A hollow motor turns a robot's tool shaft. Its top end needs a part that holds the stationary half of the angle sensor and covers the turning parts.

Heights are above the motor housing's top face.

- Housing: 52 mm spigot, 2 mm high; the face round it is 80 mm across and may be tapped
- Resolver stator: 52 mm outside, from 9 to 16 mm, concentric with the motor, with a 3 mm lead
- Turning at 8,783 rpm: a 35 mm ring nut and the motor shaft's end, up to 22 mm high
- A 20 mm tool shaft passes through the middle, sliding and turning
- Sheet parts round the cap, from 16 to 19.5 mm, leave a 70 mm hole; the lead passes over them; a moving bridge comes down to 67 mm
- No load beyond the sensor's own weight

The robot is built 600 times a year and has one of these.

The sensor must be concentric with the motor, and the housing offers a 52 mm spigot of the sensor's own diameter. One 52 mm bore therefore does both jobs: it centres the cap on the spigot and holds the bonded resolver, which stops against a step 16 mm up. Bored in one pass, the two cannot be out of line. Turning from 6061 suits this; the cap is then anodised.

Above the step the bore is 49 mm, which clears the ring nut. The cap is 29 mm high with a 4 mm roof, so the roof stays 3 mm over the motor shaft's end. A 23 mm hole gives the tool shaft 1.5 mm all round.

The outside is 68 mm, 1 mm clear of the sheet parts. Three long M3 screws pass down through the wall on a 61 mm circle. The lead leaves by a 4 mm side hole above the resolver and the sheet parts.

The part in CadQuery (millimetres):

```python
"""Wrist cap. The motor housing's top face, from which the brief's heights are taken, lies at z = 57."""

import cadquery as cq

LEAD_IN = 0.5
RESOLVER_D = 52
RESOLVER_T = 7
WRIST_TOP = 57
WRIST_CAP_D, WRIST_CAP_H, WRIST_CAP_PCD = 68, 29, 61
WRIST_RESOLVER_Z = 66
SPLINE_D = 20
WRIST_LEADS = (205, 150)


def wrist_cap_profile():
    top = WRIST_TOP + WRIST_CAP_H
    outer = WRIST_CAP_D / 2
    seat, seat_end = RESOLVER_D / 2, WRIST_RESOLVER_Z + RESOLVER_T
    room, room_end = (RESOLVER_D - 3) / 2, top - 4
    bore = (SPLINE_D + 3) / 2
    # Corners that stand out get a lead-in.
    return [
        (outer - LEAD_IN, WRIST_TOP),
        (outer, WRIST_TOP + LEAD_IN),
        (outer, top - LEAD_IN),
        (outer - LEAD_IN, top),
        (bore + LEAD_IN, top),
        (bore, top - LEAD_IN),
        (bore, room_end + LEAD_IN),
        (bore + LEAD_IN, room_end),
        (room, room_end),
        (room, seat_end),
        (seat, seat_end),
        (seat, WRIST_TOP + LEAD_IN),
        (seat + LEAD_IN, WRIST_TOP),
    ]


profile = wrist_cap_profile()

screws = (
    cq.Workplane("XY", origin=(0, 0, WRIST_TOP))
    .polarArray(WRIST_CAP_PCD / 2, 0, 360, 3)
    .circle(4 / 2)
    .extrude(WRIST_CAP_H)
)

resolver_lead = (
    cq.Workplane("YZ", origin=(WRIST_CAP_D / 2 - 11, 0, WRIST_RESOLVER_Z + RESOLVER_T + 6.5))
    .circle(4 / 2)
    .extrude(11 + 1)
    .rotate((0, 0, 0), (0, 0, 1), WRIST_LEADS[1])
)

result = (
    cq.Workplane("XZ")
    .polyline(profile)
    .close()
    .revolve(360, (0, 0, 0), (0, 1, 0))
    .cut(screws)
    .cut(resolver_lead)
)
```
